A flat rubber lead, 8 x 2 mm with four cores side by side, comes up through a hollow axle in a robot joint. From the bore until it lies in the coil, its cores are parted. Outside the axle it winds and unwinds like a clock spring as the joint turns up to 210 degrees. We need something at the axle's end that holds the lead fast there and gives the coil a core to wind on.

Take the axle's end face as datum. The bore is 14.6 mm and 7.5 mm deep; the outside is 16.98 mm. A bearing of 17 mm bore is slid over the axle after your piece is in. Outside, the coil's room has its floor 0.9 mm from the datum and its cover at 9.3 mm or more. The lead may not bend tighter than 6 mm at its centreline. Its plug, 13 x 5.2 mm, has already been drawn through. Make 720 a year.

The plug has already passed, so the bush goes in beside the lead. It is a plug 14.68 mm across and 4.5 mm long, pressed into the 14.6 mm bore, with a groove over 156 degrees of its side. The remaining 204 degrees is more than half the circle, so the bush still centres itself.

Between the groove's floor and the bore there is 1.7 mm, which pinches the 2 mm lead. The groove is much wider than the lead, so the lead, with its cores parted, can begin in it to turn from running along the axle to lying round it. The turn ends outside, on the core for the coil.

A lip 0.8 mm thick stops the bush on the axle's end. At 16.6 mm across, it lets the bearing pass.

The core for the coil is 11.2 mm across, so the first turn's centreline lies at 6.6 mm radius. It stands 9 mm out, 0.3 mm short of the nearest cover. An 8 mm hole runs through. Printed PA12 gives a little in the press fit.

CAD program (FreeCAD, mm):

```python
"""Cable bush."""

import FreeCAD as App
import Part
from FreeCAD import Vector

LEAD_IN = 0.4
LEAD_GRIP = 1.7
AXLE_D = 16.98
AXLE_BORE = 14.6
BUSH_SEAT, BUSH_LIP, BUSH_DRUM, BUSH_BORE, BUSH_GROOVE = (14.68, 4.5), (16.6, 0.8), 9, 8, (35, 156)  # groove: degrees by which its middle is turned past the lead's entry when the bush is fitted (not used in this solid), and its arc
Z = Vector(0, 0, 1)


def boss(centre, along, diameter, height, lead_in=LEAD_IN):
    centre = Vector(*centre)
    body = Part.makeCylinder(diameter / 2, height - lead_in, centre, along)
    if lead_in:
        tip = centre + along * (height - lead_in)
        body = body.fuse(Part.makeCone(diameter / 2, diameter / 2 - lead_in, lead_in, tip, along))
    return body


def sector(radius, middle, arc, bottom, height):
    wedge = Part.makeCylinder(radius, height, Vector(0, 0, bottom), Z, arc)
    return wedge.rotated(Vector(0, 0, 0), Z, middle - arc / 2)


def make_cable_bush():
    """Pressed into the hollow axle, it pinches the lead against the bore, and is the drum on which the loop winds."""
    drum = AXLE_BORE - 2 * LEAD_GRIP
    part = boss((0, 0, 0), Z, *BUSH_SEAT)
    part = part.fuse(boss((0, 0, 0), Z * -1, *BUSH_LIP, 0))
    part = part.cut(sector(AXLE_D, 180, BUSH_GROOVE[1], -BUSH_DRUM, 2 * BUSH_DRUM))
    # the drum runs up through the seat and is the floor of the groove
    part = part.fuse(boss((0, 0, BUSH_SEAT[1]), Z * -1, drum, BUSH_SEAT[1] + BUSH_DRUM))
    part = part.cut(Part.makeCylinder(BUSH_BORE / 2, 2 * BUSH_DRUM, Vector(0, 0, -BUSH_DRUM), Z))
    return part.removeSplitter()


result = make_cable_bush()
Part.show(result)
```
